One shaft opens the disconnector blades of all three phases on a pole-mounted breaker. It turns 90°, outdoors, without care for years.

Positions in mm from the middle phase:
- Bushes, 25 mm bore: 469 to 498 on both sides
- Three lifting arms: -380, 0, 380
- Two spring arms: -205, 205
- Interlock cam: 440; stop arm: 461
- Lever hub: 498.5 to 516, with a flange to 521
- Stop hub: -521 to -504.5, with a rim to -498.5

All hubs have 25 mm bores and slide on from the ends. The lever brings in up to 150 N·m. Each lifting arm then also pushes the shaft sideways with 920 N. We build 600 a year.

Every hub slides on from an end, so the shaft has one diameter throughout: bright 420 bar at 24.9 mm, cut to 1,042 mm. Stainless lets journals and hub seats stay bare; the rest is painted.

Spring pins of 6 mm hold the hubs. Those at -513, 461 and 507 lie in one plane, the other six square to it. The outer two sit in the middle of their hubs' plain parts. The bar has no cross holes but these nine, as each further one would cost a drilling and weaken it.

Torsion is mild: 150 N·m gives 50 N/mm² on the full section. Bending governs. Between the bushes the three arms make 920 x (1.5 x 469 - 380) = 298 N·m, or 196 N/mm², and about 300 beside the middle pin hole. Annealed 420 yields at about 345, so little is left. The shaft also bows by some 6.5 mm at this load. A middle bearing would cure that, at the price of another bracket to line up.

The part in OpenSCAD (millimetres):

```openscad
// Cross shaft.

$fn = 96;

SIDES = [-1, 1];
PITCH = 380;
POLES = [-PITCH, 0, PITCH];
SHAFT_D = 25;
SHAFT_END = 521;
ARM_WAY = 225;  // direction of the shaft's end pins with the blades closed, in degrees
HUB_PIN_D = 6;
PINS_WAY = ARM_WAY - 90;
BUSH_D = 35;
HUB_PIN_X = [-513, 507];
STOP_ARM_X = 461;
TOGGLE_X = 205;
ARMS_X = concat(POLES, [for (s = SIDES) s * TOGGLE_X]);
LOCK_X = 440;


// A turned rod about Z, from z = start to z = end. Both ends are chamfered.
module turned(start, d, end, edge = 0.5) {
    r = d / 2;
    rotate_extrude()
        polygon([
            [0, start], [r - edge, start], [r, start + edge],
            [r, end - edge], [r - edge, end], [0, end]
        ]);
}


// Holes for spring pins across the z axis of the shaft.
module cross_holes(d, way, heights) {
    for (z = heights)
        translate([0, 0, z])
            rotate([0, 90, way])
                cylinder(d = d, h = 2 * BUSH_D, center = true);
}


module shaft() {
    difference() {
        turned(-SHAFT_END, SHAFT_D - 0.1, SHAFT_END, edge = 0.4);
        cross_holes(HUB_PIN_D, 0, concat(HUB_PIN_X, [STOP_ARM_X]));
        cross_holes(HUB_PIN_D, PINS_WAY - ARM_WAY, concat(ARMS_X, [LOCK_X]));
    }
}

shaft();
```
